A shoulder harness commands an artificial arm by pulling this part 5 mm along a channel 17 mm long, 12.1 mm wide and 9.2 mm high under a flat lid; the 1.2 mm cord runs 2.2 mm above the floor and 3.7 mm from one side wall, and its knot bears on a washer 4 mm across. Measured from the channel's pull end, a return spring of 4 mm diameter ends at 11.1 mm when at rest, and a Hall sensor under the lid at 8.5 mm, above the cord, needs a lane 4.5 mm wide and 2 mm deep and reads two magnets, 4 x 1.5 mm, set 6 mm apart. A ball plunger, 4 mm in diameter and 5 mm long, whose ball has 0.8 mm of travel, must at half pull meet and ride over a floor ramp 0.55 mm high and 3 mm wide, which starts 8 mm from the pull end and has its middle 8.9 mm from that same wall; a shrug pulls with 300 N, and 200 are needed a year.

Pockets from four sides in a block this small suit sintering, and PA12 slides well in its channel. The block is 12 mm long, which leaves exactly the 5 mm stroke, and has 0.2 mm at each side.

The shrug decides the middle. Spring pocket and knot pocket leave a web of 2.9 mm between them. The 4 mm washer presses on it with 300 / 10.3 = 29 MPa and shears it with about 10 MPa, since the web ends at the washer's lower edge and holds only above and at the sides, which the nylon should bear; a pull test must confirm it. Both pockets are open to the underside, and the cord is threaded through a 1.6 mm hole in the web.

A groove on top, 4.8 mm wide and 2.1 mm deep, passes the sensor. The magnets sit in its floor, 3 mm on each side of the middle, so the sensor travels from near one to near the other.

The ball plunger stands in a 4.1 mm hole, and a shallow lane under it clears the ramp. Its ball also presses the slider up against the lid, which keeps the magnets at one distance.

CAD program (FreeCAD, mm):

```python
"""Switch slider.

x = 0 is its pull end, y = 0 the cord, with the nearer side wall toward +y, and z = 0 lies 1.2 mm below the channel's floor.
SPRING_FOOT and CHANNEL / 2, the channel's far end, count from the case's middle, which is 7.3 mm from the channel's pull end.
"""

import FreeCAD as App
import Part
from FreeCAD import Vector

UP = Vector(0, 0, 1)
DOWN = Vector(0, 0, -1)
TO_ELBOW = Vector(1, 0, 0)
SIDES = (1, -1)
PRINT_GAP = 0.2
SWITCH_HIGH = 10.4
SWITCH_WALL = 1.2
CHANNEL = 19.4
CORD_Z = 3.4
CORD_D = 1.2
SLIDER_L, SLIDER_Y, SLIDER_Z = 12, (-8.2, 3.5), (1.4, SWITCH_HIGH)
RETURN_SPRING = {"outer": 4, "wire": 0.5, "active_coils": 13, "free_length": 18.1, "fitted_length": 14}  # 4 N at rest, 9 N at full pull
SPRING_FOOT, KNOT_WASHER, KNOT_L = -10.2, (4, 1.7, 0.3), 3
KNOT_ROOM = KNOT_WASHER[0] + PRINT_GAP
MAGNET, MAGNET_PITCH, MAGNET_TOP = (4, 1.5), 6, 8.3  # two with opposite poles up: the field at the sensor runs evenly from one to the other
DETENT = (4, 5)
DETENT_Y = -5.2
DETENT_STROKE = 0.7


def rod(at, along, d, length):
    """A round boss, or when cut away a flat-bottomed hole."""
    return Part.makeCylinder(d / 2, length, Vector(*at), along)


def slab(xs, ys, zs):
    """A block between two values of each coordinate."""
    return Part.makeBox(xs[1] - xs[0], ys[1] - ys[0], zs[1] - zs[0], Vector(xs[0], ys[0], zs[0]))


def grown(xs, by):
    return xs[0] - by, xs[1] + by


MAGNET_XS = [(SLIDER_L + side * MAGNET_PITCH) / 2 for side in SIDES]
SPRING_SEAT = SPRING_FOOT + RETURN_SPRING["fitted_length"] - CHANNEL / 2 + SLIDER_L
KNOT_X, DETENT_FACE = SLIDER_L - KNOT_L, SWITCH_WALL + DETENT_STROKE

low, high = SLIDER_Z
slider = slab((0, SLIDER_L), SLIDER_Y, SLIDER_Z)
slider = slider.cut(slab((0, SLIDER_L), (-2.4, 2.4), (MAGNET_TOP, high)))  # the sensor passes here
for x in MAGNET_XS:
    slider = slider.cut(rod((x, 0, MAGNET_TOP), DOWN, MAGNET[0] + 0.1, MAGNET[1]))
slider = slider.cut(rod((0, 0, CORD_Z), TO_ELBOW, RETURN_SPRING["outer"] + 2 * PRINT_GAP, SPRING_SEAT))
slider = slider.cut(slab((0, SPRING_SEAT), (-1.5, 1.5), (low, CORD_Z)))
slider = slider.cut(rod((0, 0, CORD_Z), TO_ELBOW, CORD_D + 0.4, SLIDER_L))
slider = slider.cut(rod((KNOT_X, 0, CORD_Z), TO_ELBOW, KNOT_ROOM, KNOT_L))  # for the cord's knot
slider = slider.cut(slab((KNOT_X, SLIDER_L), (-1.5, 1.5), (low, CORD_Z)))
slider = slider.cut(slab((0, SLIDER_L), grown((DETENT_Y, DETENT_Y), DETENT[0] / 2 + PRINT_GAP), (low, DETENT_FACE + PRINT_GAP)))  # the ramp passes here
slider = slider.cut(rod((SLIDER_L / 2, DETENT_Y, DETENT_FACE), UP, DETENT[0] + 0.1, DETENT[1]))

result = slider.removeSplitter()
Part.show(result)
```
